- Lies between a drone's battery and the flat plate under it. It must stop the battery sliding and keep it off the screw heads.
- Load: 60 N, pressing down.
- Datum: frame centre, x to the tail, in mm. The plate is 16.5 wide on each side from x -36 to 21.
- Screw heads 1.65 high and 5.7 across stand at (-37, ±12), (26, ±14.5) and (67, ±8).
- The plate's windows should stay open: trapezoids from x -14 to 14, between y 4 and 11.5 on both sides; a dart from x 9 to 23, ±9.6 wide, and its mirror image from x -9 to -23; a diamond from x 25 to 36.5, ±8.3 wide; two 2.2 wide chevrons with tips at x 48.3 and 57.8.
- Wet grass, and frequent battery changes.
- 1,000 a year.

The screw heads set the thickness. At 2.5 mm the pad holds the battery 0.85 mm above them. Squeeze hardly matters: 60 N on about 1,300 mm² is under 0.05 MPa, which presses ordinary soft rubber down by roughly 0.05 mm.

Rubber grips the battery, and a flat shape of one thickness can be die cut from sheet in one stroke. An adhesive back holds it to the plate, so it needs no holes or screws.

The pad runs from about x -21 to 63 and is 31.4 mm wide at the front, just inside the plate's edges. It narrows to 11.2 mm on each side at x 26, which leaves about 0.45 mm to the screw heads, and tapers to a point just ahead of the rear pair.

Its windows repeat those of the plate beneath it; all but the chevrons have 0.5 mm corners. The front edge is cut back in a V along the front dart, but covers a strip of it less than 0.5 mm wide, so this window does not stay fully open as the brief asks. The corner of the V must move from x -9.5 to -9 in the outline, with the same rounding; the pad then clears the dart.

CAD program (build123d, mm):

```python
"""Battery pad."""

from build123d import *

PAD_T = 2.5  # it holds the battery 0.85 clear of the screw heads


def mirror_y(corners):
    return [(x, -y, *rest) for x, y, *rest in reversed(corners)]


def both_sides(half):
    """The right half of an outline, and its mirror image on the left."""
    return half + mirror_y([corner for corner in half if corner[1]])


FINE_R = 0.5
DART = both_sides([(9, 0, 1.1), (19.3, 9.6, 1.1), (23, 9.6, 1.1), (19.8, 0, 3)])
SIDE_WINDOW = [(-14, 11.5, 1.1), (-6.3, 4, 1.1), (6.3, 4, 1.1), (14, 11.5, 1.1)]
DIAMOND = both_sides([(25, 0, 3), (27.3, 8.3, 1.1), (36.5, 0, 1.1)])
SHARED_WINDOWS = [DART, DIAMOND, SIDE_WINDOW, mirror_y(SIDE_WINDOW)]  # through pad and top plate alike
TAIL_CHEVRONS, TAIL_CHEVRON_W = [((42.5, 6), (48.3, 0)), ((52.5, 5.6), (57.8, 0))], 2.2  # an end and the tip of each
PAD_OUTLINE = both_sides([(63.3, 0, 2), (56, 8.5, 3), (36, 10.2, 10), (31, 11.8, 2), (28, 11.2, 2), (23.5, 11.2, 2), (20, 15.7, 1.5),
                          (-18.5, 15.7, 1), (-21, 11.3, 1), (-9.5, 0, 1.1)])
PAD_WINDOWS = [[(x, y, FINE_R) for x, y, _ in window] for window in SHARED_WINDOWS]  # sharper than the router leaves them in the plate


def rounded(corners):
    with BuildSketch(mode=Mode.PRIVATE) as shape:
        with BuildLine():
            FilletPolyline([corner[:2] for corner in corners], radius=[corner[2] for corner in corners], close=True)
        make_face()
    return shape.sketch


def stroke(points, width):
    """A slot along a line of points."""
    with BuildSketch(mode=Mode.PRIVATE) as shape:
        for a, b in zip(points, points[1:]):
            SlotCenterPoint(((a[0] + b[0]) / 2, (a[1] + b[1]) / 2), b, width)
    return shape.sketch


def tail_chevrons():
    return [stroke([(x, y), tip, (x, -y)], TAIL_CHEVRON_W) for (x, y), tip in TAIL_CHEVRONS]


with BuildPart() as pad:
    with BuildSketch():
        add(rounded(PAD_OUTLINE))
        add([rounded(window) for window in PAD_WINDOWS], mode=Mode.SUBTRACT)
        add(tail_chevrons(), mode=Mode.SUBTRACT)
    extrude(amount=PAD_T)

result = pad.part
```
